At the top of each moving mast of a laser-guided screed sits a laser receiver, and 80 supports for them are needed a year.

The mast ends in a flat shoulder, our datum, with a spigot 29.9 mm in diameter and 53 mm tall that is cross-drilled 9 mm at 40 mm up. The receiver weighs 2.5 kg and clamps round a 42 mm diameter over a height of 90 mm. The clamp's lower edge belongs 135 mm above the shoulder, and the receiver must return to that height whenever it has been taken off for the night. Jolts reach about 5 g. The mast's drive lifts the support too, so weight counts. Rain and cement splashes are usual.

What matters most is that the receiver goes back to its old height, since any shift becomes an error in the slab. A 52 mm collar with its top face at 135 mm gives the clamp a stop, so nobody has to measure.

The post is turned from 6061-T6 aluminium in two set-ups. It weighs about 0.7 kg; in steel it would be three times that, at the top of the mast. It is 215 mm long, so 80 of the clamp's 90 mm grip it.

A 30 mm socket, 55 mm deep, drops over the spigot, and its rim sits on the mast's shoulder. One M8 bolt through a 9 mm cross hole keeps it from turning or lifting. Above the socket the post stays solid, which saves boring.

At 5 g the receiver pushes with about 123 N, giving some 25 N m at the foot and 5 MPa in the socket's wall. Powder coat protects it from cement. At 0.06 to 0.1 mm a face it would take at least 0.12 mm from the socket's diameter, which has only 0.1 mm of play on the spigot, so socket and rim are masked, and greased when the post is fitted. The collar's top face and the 42 mm length above it stay bare too: the clamp would wear the coat off them, and covers them at work.

The part in build123d (millimetres):

```python
"""Receiver post."""

from build123d import *

CLEAR = {3: 3.4, 4: 4.5, 5: 5.5, 6: 6.6, 8: 9, 10: 11, 12: 13.5, 16: 17.5, 30: 31}
POST_D, POST_L, POST_COLLAR, POST_SPIGOT, POST_BOLT_UP = 42, 215, (123, 135), (30, 55), 40
LOW = (Align.CENTER, Align.CENTER, Align.MIN)


def half_section(*points):
    """A sketch of (radius, z) to revolve about z."""
    with BuildSketch(Plane.XZ) as section:
        Polygon(*points, align=None)
    return section.sketch


def barrel(start, way, d, length, mode=Mode.ADD):
    """A cylinder in the open part, from a point along a direction."""
    with Locations(Plane(start, z_dir=way)):
        Cylinder(d / 2, length, align=LOW, mode=mode)


r, (socket, depth), (low, high), collar = POST_D / 2, POST_SPIGOT, POST_COLLAR, 26
with BuildPart() as post:
    revolve(half_section((socket / 2 + 0.5, 0), (r, 0), (r, low), (collar, low + 5), (collar, high), (r, high), (r, POST_L - 2), (r - 2, POST_L), (0, POST_L),
                         (0, depth), (socket / 2, depth), (socket / 2, 0.5)), Axis.Z)
    barrel((-r, 0, POST_BOLT_UP), (1, 0, 0), CLEAR[8], POST_D, Mode.SUBTRACT)

result = post.part
```
